- Pulls the wire rope that locks a jointed arm. A hand-turned M8 wing nut draws it back; it must not turn with the nut.
- Datum: the arm base's front face, distances measured backwards with the rope tight.
- Base: a 10.4 mm entry at the front, then a pocket 8.3 mm wide to 22.7 mm. The rear wall, 22.7 to 28.5 mm, has an 8.6 mm hole with flats 6.9 mm apart.
- Wing nut: bears at 28.5 mm, threaded to 38.3 mm, ends at 39.8 mm. It must back off 1.5 mm, then meet a 10 mm washer on the stud's end.
- Rope terminal: 4.8 mm barrel from 6.5 to 29.5 mm, then M4 thread from 30.8 to 47.8 mm. Its position in the stud sets the slack.
- Pull: 1.2 kN, 2.4 kN from a hard hand.
- 1200 a year.

The rope's terminal has to lie inside the screw, so the stud is hollow: a 5 mm bore, 27.5 mm deep, round the 4.8 mm barrel, then 7 mm of M4 thread. It is turned from 304 bar, and the flats are milled.

The stud is 34.5 mm long and ends 41.3 mm behind the datum. That is 1.5 mm past the nut, the slack asked, and the washer on its end stops the nut there.

Flats 6.5 mm apart along the M8 thread slide in the base's 6.9 mm hole and keep the stud from turning over all its travel. The front head is 9.3 mm across, so it passes the 10.4 mm entry but not the 8.6 mm hole. Its own flats, 7.6 mm apart, clear the pocket.

Pull passes from the M4 thread to the nut round the end of the bore. Between the M8 root, 6.47 mm, and the bore lie 13.2 mm²: at most 91 MPa at 1.2 kN and 182 MPa at 2.4 kN.

The part in FreeCAD (millimetres):

```python
"""Tension stud."""

import FreeCAD as App
import Part
from FreeCAD import Vector

LEAD_IN = 0.3
STUD_D = 8
STUD_HEAD_D, STUD_HEAD_L = 9.3, 3
STUD_HEAD_FLATS = 7.6  # clear of the pocket's sides
STUD_FLATS = 6.5  # along the thread
STUD_NECK_D, STUD_NECK_L = 6.4, 2.5
STUD_L = 34.5
STUD_BORE, STUD_BORE_L = 5, 27.5  # the rest is tapped M4
TIP_D = 4


def stud_profile():
    """(radius, z) from the head's face on z = 0 to the washer's seat."""
    neck = STUD_HEAD_L + STUD_NECK_L
    return [(STUD_HEAD_D / 2 - LEAD_IN, 0), (STUD_HEAD_D / 2, LEAD_IN), (STUD_HEAD_D / 2, STUD_HEAD_L),
            (STUD_NECK_D / 2, STUD_HEAD_L), (STUD_NECK_D / 2, neck), (STUD_D / 2, neck),
            (STUD_D / 2, STUD_L - LEAD_IN), (STUD_D / 2 - LEAD_IN, STUD_L)]


# drawn towards +y, so that the flats cut the seam away
points = [Vector(0, r, z) for r, z in [(0, 0), *stud_profile(), (0, STUD_L), (0, 0)]]
stud = Part.Face(Part.makePolygon(points)).revolve(Vector(0, 0, 0), Vector(0, 0, 1), 360)

for flats, start in ((STUD_HEAD_FLATS, 0), (STUD_FLATS, STUD_HEAD_L)):
    for y in (flats / 2, -flats / 2 - STUD_HEAD_D):
        stud = stud.cut(Part.makeBox(STUD_HEAD_D, STUD_HEAD_D, STUD_L, Vector(-STUD_HEAD_D / 2, y, start)))

stud = stud.cut(Part.makeCylinder(STUD_BORE / 2, STUD_BORE_L))
mouth = [e for e in stud.Edges
         if isinstance(e.Curve, Part.Circle)
         and abs(e.Curve.Radius - STUD_BORE / 2) < 1e-4
         and abs(e.CenterOfMass.z) < 1e-4]
stud = stud.makeChamfer(LEAD_IN, mouth)
stud = stud.cut(Part.makeCylinder(TIP_D / 2, STUD_L))  # tapped M4

result = stud
Part.show(result)
```
